This part covers the upper contacts of a 160 A, 690 V switch against a 12 mm test finger and holds three steel plates per pole, 21 x 19 x 1 mm and 21.7 mm across the barbs that grip their grooves, that cool the arc as the fuse blades leave. From the switch's middle (y) and mounting face (z), poles stand at x = 0 and ±33 mm, link bodies swing to y = 28.8 and 6 mm blades to y = 39.3; the base is 101 mm wide, ends at y = 95.5 and z = 44, and has 0.9 mm side nubs at y = 85.5, z = 30. The lid above curves down through y = 55, z = 62, has a 3.3 mm slot at x = 44, y = 39 to 47.8 in its front at z = 80 for sealing it shut, and has 2.4 mm partitions at x = ±16.5, which reach down between the poles, swing to y = 32.6 and land on the guard beyond y = 34.5 with up to 297 N (200 x 152 / 102.5); cables to 70 mm² enter at the end, and 20,000 are made a year.

Arcs burn here, so the guard is flame-retardant glass-filled polyamide. It is injection moulded, with slides for the chutes, the openings for the nubs, the end wall's slits and the hole in the hasp.

A 2 mm front plate starts at y = 29, just clear of the swinging links. On it stands a roofed chute for each pole, with grooves for the three plates. Each chute has four vents of 2.4 x 12 mm in its upper wall, so the gas leaves toward the top and not toward the hand. The blade slots in the roof narrow from 9.2 to about 7.2 mm: they lead the blade in and keep the finger out.

The chutes are 25 mm wide at 33 mm pitch. The 8 mm between them lets the lid land on the front plate.

Slits free the side skirts, which bend about 0.6 mm over the nubs; ledges let a finger lift them off. The end wall has break-outs 22 and 10 mm wide for thick and thin cables. A 2.3 mm hasp rises through the lid and takes the sealing wire in a 2.2 mm hole.

CAD program (CadQuery, mm):

```python
"""Upper guard."""

import cadquery as cq

DRAFT = 0.6
SWITCH_W = 106
SWITCH_L = 196
POLE = 33
POLES = (-POLE, 0, POLE)
BASE_H = 44
PIVOT_Z = 30
POST = 5.5
SNAP_Y = 85.5
GUARD_W, GUARD_H, GUARD_T, SKIRT_Y, SKIRT_Z, SKIRT_IN = 100.4, 46, 2, 80, 24, 50.8
GUARD_EDGE = {"upper": 29, "lower": 31}
SLOT_W, BREAK_R, KNOCK_R, BREAK_Z, SLIT = 7.2, 11, 5, 26, 1.2
CHUTE_Y, CHUTE_W, CHUTE_IN, CHUTE_H = (GUARD_EDGE["upper"], 52), 25, 18.8, 62.5
ARC_W = 21
ARC_T = 1
ARC_Z = (48.5, 53, 57.5)
EYE_X = 44
HASP_T = 2.3
HASP_HOLE = 2.2
HASP_Y = 42.2
HASP_Z = 81.5
BETWEEN = (-POLE / 2, POLE / 2)
FORK_Y = 33.5
FORK_GAP = 2.6


def pad(width, y, start, end, x=(0,), draft=0):
    """A rectangle at each x, from y[0] to y[1], raised from start to end."""
    return (
        cq.Workplane("XY", origin=(0, (y[0] + y[1]) / 2, start))
        .pushPoints([(u, 0) for u in x])
        .rect(width, y[1] - y[0])
        .extrude(end - start, taper=draft)
    )


def blade_slots(end, top):
    """Their flanks lead the blades in."""
    return (
        cq.Workplane("YX", origin=(0, 0, top))
        .pushPoints([((end + 1) / 2, x) for x in POLES])
        .rect(end + 1, SLOT_W + 2)
        .extrude(GUARD_T, taper=26)
    )


def guard(edge):
    """Front plate, snap skirts with finger ledges, and an end wall with two sizes of break-out."""
    end = SWITCH_L / 2
    body = (
        pad(SWITCH_W, (SKIRT_Y, end), SKIRT_Z, GUARD_H)
        .union(pad(SWITCH_W + 4, (SKIRT_Y, end - POST - 2.5), SKIRT_Z, SKIRT_Z + GUARD_T))
        .union(pad(SWITCH_W, (end - POST, end), 0, SKIRT_Z))
        .union(pad(SWITCH_W, (end, end + 5), 0, GUARD_T))
        .cut(pad(2 * SKIRT_IN + 0.6, (0, end - GUARD_T + 0.2), 0, BASE_H, draft=0.55))
        .union(pad(GUARD_W, (edge, SKIRT_Y), BASE_H, GUARD_H))
        .cut(pad(FORK_GAP + 0.6, (0, FORK_Y + 1), BASE_H, GUARD_H, x=BETWEEN))
        .cut(pad(SWITCH_W, (SNAP_Y - 2.3, SNAP_Y + 2.3), PIVOT_Z - 1.3, PIVOT_Z + 2.6))
        .cut(pad(SWITCH_W, (end - POST - 1.5, end - POST), 0, BASE_H - 2))
    )

    depth = GUARD_T + 6
    for x in POLES:
        wall = cq.Workplane("XZ", origin=(x, end + 5, BREAK_Z))
        arch = wall.polarArray(BREAK_R, 22.5, 135, 4).rect(SLIT, 6).extrude(depth)
        upper_legs = wall.pushPoints([(-BREAK_R, -5.5), (BREAK_R, -5.5)]).rect(SLIT, 8.4).extrude(depth)
        lower_legs = wall.pushPoints([(-BREAK_R, -19), (BREAK_R, -19)]).rect(SLIT, 14.4).extrude(depth)
        knockout = wall.polarArray(KNOCK_R, 0, 360, 6).rect(SLIT, 3.8).extrude(depth)
        body = body.cut(arch).cut(upper_legs).cut(lower_legs).cut(knockout)

    return body.cut(pad(5, (end - 1.2, end + 1), GUARD_H - 1, GUARD_H, x=BETWEEN))


def chute_rooms():
    """Roofed chambers with grooves for the arc plates, and vents toward the top of the box."""
    front, back, roof = CHUTE_Y[0] - 1, CHUTE_Y[1] - 2, CHUTE_H - GUARD_T
    low, high = BASE_H - 1, roof + 0.2
    rooms = (
        cq.Workplane("ZX", origin=(0, front, 0))
        .pushPoints([((low + high) / 2, x) for x in POLES])
        .rect(high - low, CHUTE_IN)
        .extrude(back - front, taper=DRAFT)
    )
    vents = pad(
        2.4,
        (back, CHUTE_Y[1]),
        GUARD_H + 2,
        roof - 0.5,
        x=[x + v for x in POLES for v in (-6.6, -2.2, 2.2, 6.6)],
    )
    rooms = rooms.union(vents)
    for z in ARC_Z:
        rooms = rooms.union(pad(ARC_W + 0.2, (front, back), z, z + ARC_T + 0.15, x=POLES))
    return rooms


hasp_top, hasp_back = HASP_Z + 2.5, HASP_Y + 2.5

groove = (
    cq.Workplane("YX", origin=(0, 86.75, GUARD_H))
    .rect(1.5, SWITCH_W - 3)
    .extrude(0.7, taper=5)
)
upper = (
    guard(GUARD_EDGE["upper"])
    .union(pad(SWITCH_W - 3, (89.5, 91.5), GUARD_H, GUARD_H + 1.2, draft=5))
    .cut(groove)
    .union(pad(CHUTE_W, CHUTE_Y, GUARD_H, CHUTE_H, x=POLES, draft=DRAFT))  # arc chutes
    .cut(chute_rooms())
    .cut(blade_slots(40, CHUTE_H))
)

# A hasp rises through the lid's eye and takes a sealing wire
hasp_side = cq.Workplane("YZ", origin=(EYE_X - 2, 0, 0))
hasp_slope = (
    hasp_side.polyline([(hasp_back, hasp_top), (CHUTE_Y[1], CHUTE_H), (CHUTE_Y[1], hasp_top)])
    .close()
    .extrude(4)
)
wire_hole = hasp_side.moveTo(HASP_Y, HASP_Z).circle(HASP_HOLE / 2).extrude(4)
upper = (
    upper.union(pad(HASP_T, (HASP_Y - 2.7, CHUTE_Y[1] - 0.5), CHUTE_H, hasp_top, x=(EYE_X,), draft=DRAFT))
    .cut(hasp_slope)
    .cut(wire_hole)
)

result = upper
```
